A camera above a printing bed finds a small robot by a black pattern on white. This part carries the pattern. Sizes are in mm from the pattern's centre.

- Border, 2.5 wide, centre line through (-21,-22), (-7,-22), (-1,-19), (4,-23), (18,-23), (18,-11), (22,-2), (22,23), (-22,24). Corner radii in that order: 6, 5, 3, 5, 6, 8, 8, 7, 12.
- Six rings, 9 outside and 4 inside, at x = -13, 0 and 13, y = 0 and 14.
- Six dots of 4 at (-15,-15), (-9,-14), (-3,-11), (6,-9), (6,-16), (12,-16).
- White must show all round the border.
- It rests on a flat pad from x = -8 to 18 and y = -8 to 8.
- The pattern must survive wiping off glue and sawdust.
- 10 a year.

A paper print would not stand wiping, so the black has to lie below the surface. I mill the pattern 0.8 mm deep into white acrylic, straight through the sheet's protective film. The film then masks the face while the grooves are sprayed matt black. Peeled off, it leaves sharp edges without a separate stencil.

The sheet is 3 mm thick. Under the grooves 2.2 mm remain, enough for a plate that overhangs its pad by up to 20 mm and carries nothing. The back stays flat for gluing to the pad.

The outline, 52 x 56 mm, follows the border's shape with rounded corners and leaves about 2.5 mm of white at the narrowest place. It is cut on the same machine as the grooves.

The part in build123d (millimetres):

```python
"""Marker. The plate by whose black-filled rings and dots the camera reads the robot's place and heading."""

from build123d import *

MARKER_T = 3
MARK_DEPTH = 0.8
MARK_LINE = 2.5
MARKER_EDGE = ((-26, -27, 9), (22, -28, 10), (22, -12, 12), (26, -2, 12), (26, 28, 10), (-26, 28, 15))  # corners and their radii
MARKER_BORDER = ((-21, -22, 6), (-7, -22, 5), (-1, -19, 3), (4, -23, 5), (18, -23, 6), (18, -11, 8), (22, -2, 8), (22, 23, 7), (-22, 24, 12))
MARK_RINGS = ((-13, 14), (0, 14), (13, 14), (-13, 0), (0, 0), (13, 0))
MARK_DOTS = ((-15, -15), (-9, -14), (-3, -11), (6, -9), (6, -16), (12, -16))
RING_D, DOT_D = 9, 4


def rounded_outline(corners):
    with BuildSketch() as outline:
        with BuildLine():
            FilletPolyline(*[(x, y) for x, y, r in corners], radius=[r for x, y, r in corners], close=True)
        make_face()
    return outline.sketch


border = rounded_outline(MARKER_BORDER)
outside, inside = offset(border, MARK_LINE / 2), offset(border, -MARK_LINE / 2)
with BuildPart() as marker:
    extrude(rounded_outline(MARKER_EDGE), amount=MARKER_T, dir=(0, 0, -1))
    with BuildSketch():
        add(outside)
        add(inside, mode=Mode.SUBTRACT)
        with Locations(*MARK_RINGS):
            Circle(RING_D / 2)
            Circle(RING_D / 2 - MARK_LINE, mode=Mode.SUBTRACT)
        with Locations(*MARK_DOTS):
            Circle(DOT_D / 2)
    extrude(amount=MARK_DEPTH, dir=(0, 0, -1), mode=Mode.SUBTRACT)

result = marker.part
```
